- Houses and cools one motor's speed controller beside a drone's arm, in the rotor's downwash.
- Datum: centre of the open side; x along the case, z toward its back.
- Board: 128 x 36 x 1.6 mm, its back at z 19, held by M3 at (-42, 0) and (12, 0).
- Heat: about 30 W, through a 0.5 mm pad, 65 x 36 mm, centred at x 22.5.
- Socket: x 56 to 70, 37 mm wide, z 0 to 17.4 under the board and to 19.5 past its edge, bedded in silicone where it leaves the end. Its solder tails at x 58.5 need 1.5 mm beyond z 19.5.
- Flat lid: M3 at (±63, ±22.5), on a 1.2 mm foam gasket to be squeezed to 0.8 mm.
- Two arm brackets: M3 into the sides at y ±27, x -54 and -2, z 6. They cover the sides up to z 14, from x -68 to 44.
- The motor's pod shell encloses the case from x 38 to the socket's end.
- Lamp lens glued on the end at x -68, its wires at z 12.
- Hosed down daily. 160,000 a year.

Heat and water decide this piece. Aluminium A380, die-cast with its fins, is box and heat sink in one.

The thermal pad costs little: 0.5 mm at 6 W/mK over 65 x 36 mm gives about 1 K at 30 W. Ten fins stand 11 mm high, six of them over the pad. With fins, back and sides the case has roughly 0.027 m² outside, but brackets, lens, socket and pod shell cover about 0.008 m² of that. With the other 0.019 m² at an assumed 50 W/m²K in the downwash it runs about 32 K above the air, which has to be measured.

Walls are 2.5 mm. A 0.5 mm step at the far board screw matches the pad, so the board lies flat. A shallow blister in the back, its wall 2 mm, keeps metal off the socket's live tails. A hollow band also rises to the fins' height.

At the lid screws, small stops stand 0.8 mm proud. They set the gasket's squeeze however hard the screws are driven. All threads are blind, so none leaks.

The model, in build123d:

```python
"""Controller case."""

import math
from collections import namedtuple
from functools import cache
from build123d import *

PX = (1, 0, 0)
NX = (-1, 0, 0)
PZ = (0, 0, 1)
NZ = (0, 0, -1)
BOTH = (1, -1)
DRAFT = 1
LEAN = math.tan(math.radians(DRAFT))
WALL = 2.5  # of the casting
PITCH = {3: 0.5, 4: 0.7, 5: 0.8, 6: 1, 8: 1.25, 10: 1.5}
ESC_AT, ESC_LENGTH, ESC_HEIGHT, ESC_DEPTH, ESC_FIN_TOP = (-110, 28, 0), 136, 54, 22, 33
ESC_FINS, ESC_BAND = (-63, -57, -51, -45, -3, 3, 9, 15, 21, 27), (-39, -9)
SADDLE_X = -122
SADDLE_SCREW_X = (-42, 10)
PIN_ROOM = 1.5
GASKET_GAP = 0.8
GASKET_STOP_D = 5
ESC_LID_SCREWS, ESC_SADDLE_X, ESC_SADDLE_Z = [(e * (ESC_LENGTH / 2 - 5), y) for e in BOTH for y in (-22.5, 22.5)], [SADDLE_X + x - ESC_AT[0] for x in SADDLE_SCREW_X], 6
ESC_BOARD = (128, 36)
ESC_BOARD_SCREWS = [(-42, 0), (12, 0)]
ESC_PAD = 0.5
HEADER_X = (56, 70)
HEADER_PIN_X = HEADER_X[0] + 2.5


def facing(at, direction):
    """A place whose z points along direction."""
    return Plane(Vector(at), z_dir=Vector(direction)).location


def cone(at, along, d, length, draft=0.0):
    """A round post, d across at its foot; it narrows by the draft angle."""
    plane = Plane(Vector(at), z_dir=Vector(along))
    return Solid.make_cone(d / 2, d / 2 - length * math.tan(math.radians(draft)), length, plane) if draft else Solid.make_cylinder(d / 2, length, plane)


def brick(x0, x1, y0, y1, z0, z1):
    return Solid.make_box(abs(x1 - x0), abs(y1 - y0), abs(z1 - z0), Plane((min(x0, x1), min(y0, y1), min(z0, z1))))


def turned(profile):
    """A ring or disc from its (radius, z) corners."""
    return Solid.revolve(Face(Wire.make_polygon([(r, 0, z) for r, z in profile])), 360, Axis.Z)


def faceted(facets, radius=0.0, inset=0.0, across="y"):
    """The convex body behind these facets and their mirror images, with rounded edges; inset gives the same body a wall further in."""
    planes = [(Vector(p), Vector(n).normalized()) for p, n in facets]
    for axis in across:
        flip = lambda v: Vector(*(-c if a == axis else c for a, c in zip("xyz", v)))
        planes += [(flip(p), flip(n)) for p, n in planes if flip(n) != n]
    solid = brick(-1200, 1200, -1200, 1200, -1200, 1200)
    for p, n in planes:
        solid = solid.split(Plane(p - n * max(radius, inset), z_dir=n), Keep.BOTTOM)
    return solid.offset_3d([], radius - inset, kind=Kind.ARC) if radius > inset else solid


Bore = namedtuple("Bore", "at along d depth kind", defaults=["drill"])  # kind: drill (through), seat (blind), ream, tap (through) or blind (tapped)


def bored(holes):
    """What drills, reamers and taps take away."""
    cuts = []
    for at, along, d, depth, kind in holes:
        at, along = Vector(at), Vector(along).normalized()
        profile = [(0, 0), (d / 2, 0), (d / 2, depth), (0, depth)]
        if kind == "seat":
            profile[3] = (0, depth + 0.3 * d)
        if kind == "blind":
            core, deep = (d - PITCH[d]) / 2, depth + 2 * PITCH[d]
            profile[3:] = [(core, depth), (core, deep), (0, deep + 0.6 * core)]
        cuts.append(facing(at, along) * turned(profile))
    return cuts


ESC_FLOOR = ESC_DEPTH - WALL
ESC_HOLES = [*[Bore((x, y, -GASKET_GAP), PZ, 3, 7, "blind") for x, y in ESC_LID_SCREWS], *[Bore((x, y, ESC_FLOOR - ESC_PAD), PZ, 3, 7.5, "blind") for x, y in ESC_BOARD_SCREWS],
             *[Bore((x, side * ESC_HEIGHT / 2, ESC_SADDLE_Z), (0, -side, 0), 3, 4.8, "blind") for x in ESC_SADDLE_X for side in BOTH], Bore((-ESC_LENGTH / 2, 0, 12), PX, 8, 4)]


def esc_form(inset):
    box = [((ESC_LENGTH / 2, 0, 0), (1, 0, LEAN)), ((0, ESC_HEIGHT / 2, 0), (0, 1, LEAN)), ((0, 0, ESC_DEPTH), PZ), ((0, 0, -12), NZ)]
    band = [((ESC_BAND[1], 0, 20), (1, 0, 0.05)), ((ESC_BAND[0], 0, 20), (-1, 0, 0.05)), ((0, 26.4, 0), (0, 1, LEAN)), ((0, 26, 22), (0, 1, 0.8)), ((0, 0, ESC_FIN_TOP), PZ), ((0, 0, 4), NZ)]
    return faceted(box, 3, inset, "xy").fuse(faceted(band, 3.5, inset))


def pin_room(wall):
    """A blister that keeps the case off the socket's solder tails."""
    return Pos(HEADER_PIN_X + 1, 0, ESC_FLOOR) * faceted([((4.2 + wall, 0, 0), (1, 0, 0.1)), ((0, ESC_BOARD[1] / 2 + wall, 0), (0, 1, 0.1)), ((0, 0, PIN_ROOM + wall), PZ), ((0, 0, -1), NZ)], across="xy")


@cache
def esc_casting():
    with BuildPart() as case:
        add(esc_form(0))
        add([Pos(x, 0, 0) * faceted([((1.3, 0, ESC_DEPTH), (1, 0, 0.04)), ((0, 26.4, 0), (0, 1, LEAN)), ((0, 26, 22), (0, 1, 0.8)), ((0, 0, ESC_FIN_TOP), PZ), ((0, 0, 17), NZ)], across="xy") for x in ESC_FINS])
        add([cone((x, y, ESC_FLOOR), PZ, 7.4, 11.5, 2) for x, y in ESC_BOARD_SCREWS])
        add(pin_room(WALL - 0.5))
        add([esc_form(WALL), pin_room(0)], mode=Mode.SUBTRACT)
        add([cone((x, y, 0), PZ, 6.6, ESC_FLOOR + 0.5, -DRAFT) for x, y in (*ESC_LID_SCREWS, *[(x, side * 22.5) for x in ESC_SADDLE_X for side in BOTH])])
        add(cone((*ESC_BOARD_SCREWS[0], ESC_FLOOR), NZ, 7, ESC_PAD, 5))  # as high as the thermal pad
        split(bisect_by=Plane.XY)
        add([cone((x, y, 0), NZ, GASKET_STOP_D, GASKET_GAP, 2) for x, y in ESC_LID_SCREWS])
        add(esc_mouth(ESC_LENGTH / 2 - 4, ESC_LENGTH / 2 + 1, ESC_FLOOR), mode=Mode.SUBTRACT)
    return case.part


def esc_mouth(x0, x1, top, play=0):
    """The notch that the socket fills."""
    return faceted([((x0, 0, 0), NX), ((x1, 0, 0), PX), ((0, ESC_BOARD[1] / 2 + 0.6 - play, 0), (0, 1, LEAN)), ((0, 0, top), PZ), ((0, 0, 0), NZ)])


blank = esc_casting()
holes = ESC_HOLES

with BuildPart() as piece:
    add(blank)
    for cut in bored(holes):
        add(cut, mode=Mode.SUBTRACT)

result = piece.part
```
